A swivelling sleeve on an air cylinder's speed controller needs a lower bearing and seal that can be slipped on after the sleeve. Heights are from the cylinder's port face.
- Below: a flat gasket, 8.2 mm diameter, with its top at 0.5.
- Inside: a stem of 5.05 diameter, with a 6.4 shoulder at 2.9 that clamps the ring onto the gasket with about 1.2 kN.
- Outside: the sleeve's 7.5 bore, which begins at 1.1 with an 8.0 mouth. The sleeve turns by hand and must not sink onto the gasket.
- Seal to the sleeve: O-ring 6 x 0.8.
- Air up to 1.33 MPa, indoors.
- Two per cylinder, 100,000 a year.

Shoulder and gasket set the height at 2.4 mm. C360 brass turns quickly from bar and bears the clamping: 1.2 kN on the 9 mm² under the shoulder is about 130 MPa. It is nickel plated.

The bore is 5.1, a slip fit. A press fit would put hoop stress into a wall only 0.55 mm thick at the groove. The gasket face is finished in a second chucking, as it seals.

A foot of 8.6 mm, from 0.5 to 1.0, is wider than the sleeve's 8.0 mouth, so the sleeve rides on it and stays off the gasket. Above it a 7.44 land guides the sleeve with 0.06 of play. The groove in that land is 6.2 diameter and 1 wide; it leaves the 0.8 cord 0.65, a squeeze of 19%.

The part in FreeCAD (millimetres):

```python
"""Seat ring."""

import FreeCAD as App
import Part
from FreeCAD import Vector

GASKET_T = 0.5
EDGE = 0.15  # broken edge of small turned pieces
HOUSING_BORE = 7.5
LAND_D = HOUSING_BORE - 0.06  # of stem and seat ring
SWIVEL_GROOVE_D, SWIVEL_GROOVE_W = 6.2, 1
LOWER_GROOVE_AT = 1.55
SEAT_RING_D, SEAT_RING_FLANGE, SEAT_RING_TOP, SEAT_RING_BORE = 8.6, 1, 2.9, 5.1  # clamped between the stem's waist and the gasket


def revolved(*section):
    """Turns a half section, given as (diameter, z), about Z."""
    points = [Vector(d / 2, 0, z) for d, z in section]
    half = Part.Face(Part.makePolygon(points + points[:1]))
    return half.revolve(Vector(0, 0, 0), Vector(0, 0, 1), 360)


def groove(floor_d, rim_d, z, width):
    """A ring groove from z upward."""
    return revolved((floor_d, z), (rim_d, z), (rim_d, z + width), (floor_d, z + width))


SEAT_RING_OUTSIDE = [(LAND_D - 2 * EDGE, SEAT_RING_TOP), (LAND_D, SEAT_RING_TOP - EDGE), (LAND_D, SEAT_RING_FLANGE), (SEAT_RING_D, SEAT_RING_FLANGE), (SEAT_RING_D, GASKET_T)]

ring = revolved(*SEAT_RING_OUTSIDE, (SEAT_RING_BORE, GASKET_T), (SEAT_RING_BORE, SEAT_RING_TOP - EDGE), (SEAT_RING_BORE + 2 * EDGE, SEAT_RING_TOP))
ring = ring.cut(groove(SWIVEL_GROOVE_D, SEAT_RING_D, LOWER_GROOVE_AT, SWIVEL_GROOVE_W))

result = ring
Part.show(result)
```
